A push rod moves the upper arm of a robot. Its end bearing sits on a pin between two aluminium cheeks. On one side, a part is missing that fills the space between bearing and cheek and supports the pin there.

From the middle of the bearing, going outward on that side:
- The bearing's inner ring has a 20 mm bore and ends at 10.3.
- The pin is 18 mm thick from 9.8 to 76, with an M10 thread in its end.
- The cheek has a 25 H7 bore from 61 to 77.5.
- A 4 mm steel plate lies outside the cheek. A screw through it pulls on the pin and must clamp the inner ring without squeezing the cheek.

The part goes in from outside, with rod and bearing already in place; the pin follows from the other side. This cheek takes half of the rod's 11.3 kN. Workshop air; 1,000 a year.

The screw's force has to run from the outer plate to the inner ring, so I use one straight sleeve from 78 to 10.3. It stands 0.5 mm proud of the cheek. The plate therefore rests on steel, and the casting isn't squeezed.

In the cheek the sleeve measures 25.03 mm, a light press. The rod's share of 5.7 kN on 25 × 16.5 mm gives 14 N/mm², which aluminium bears easily. Further in, the outside drops to 24.8 mm, so the sleeve slides through the bore until its last 17 mm.

The bore fits the pin at 18 mm for the outer 20 mm only. Beyond that it opens to 18.5 mm, because a tight fit over the full length would make the pin hard to drive in.

Clamped with 20 kN, its 3 mm walls see 93 N/mm², within free-cutting steel's strength; bending is to be tested. Seat and bore are turned in one chucking, which keeps them concentric.

CAD program (OpenSCAD, mm):

```openscad
// Tail sleeve. Pressed in from outside through its cheek until it meets the bearing; it touches no cast face.
// z = 0 is the middle of the bearing, and outward is -z.

$fn = 96;

LEAD = 0.5;
ROD_BEARING = [20, 47, 20.6];
FORK_INSIDE = 61;
FORK_OUTSIDE = 78;
TAIL_BORE = 25;
TAIL_NECK = 18;

end = -ROD_BEARING[2] / 2;

press_r = (TAIL_BORE + 0.03) / 2;   // tight in the cheek
free_r = (TAIL_BORE - 0.2) / 2;     // clear between the cheek and the bearing
neck_r = TAIL_NECK / 2;
relief_r = (TAIL_NECK + 0.5) / 2;
neck_end = 20 - FORK_OUTSIDE;

// Half section as (radius, z) corners, with a lead-in on each edge that stands out.
rotate_extrude()
    polygon([
        // outside
        [press_r - LEAD, -FORK_OUTSIDE],
        [press_r, -FORK_OUTSIDE + LEAD],
        [press_r, -FORK_INSIDE - (press_r - free_r)],
        [free_r, -FORK_INSIDE],
        [free_r, end - LEAD],
        [free_r - LEAD, end],
        // inside
        [relief_r + LEAD, end],
        [relief_r, end - LEAD],
        [relief_r, neck_end],
        [neck_r, neck_end - (relief_r - neck_r)],
        [neck_r, -FORK_OUTSIDE + LEAD],
        [neck_r + LEAD, -FORK_OUTSIDE]
    ]);
```
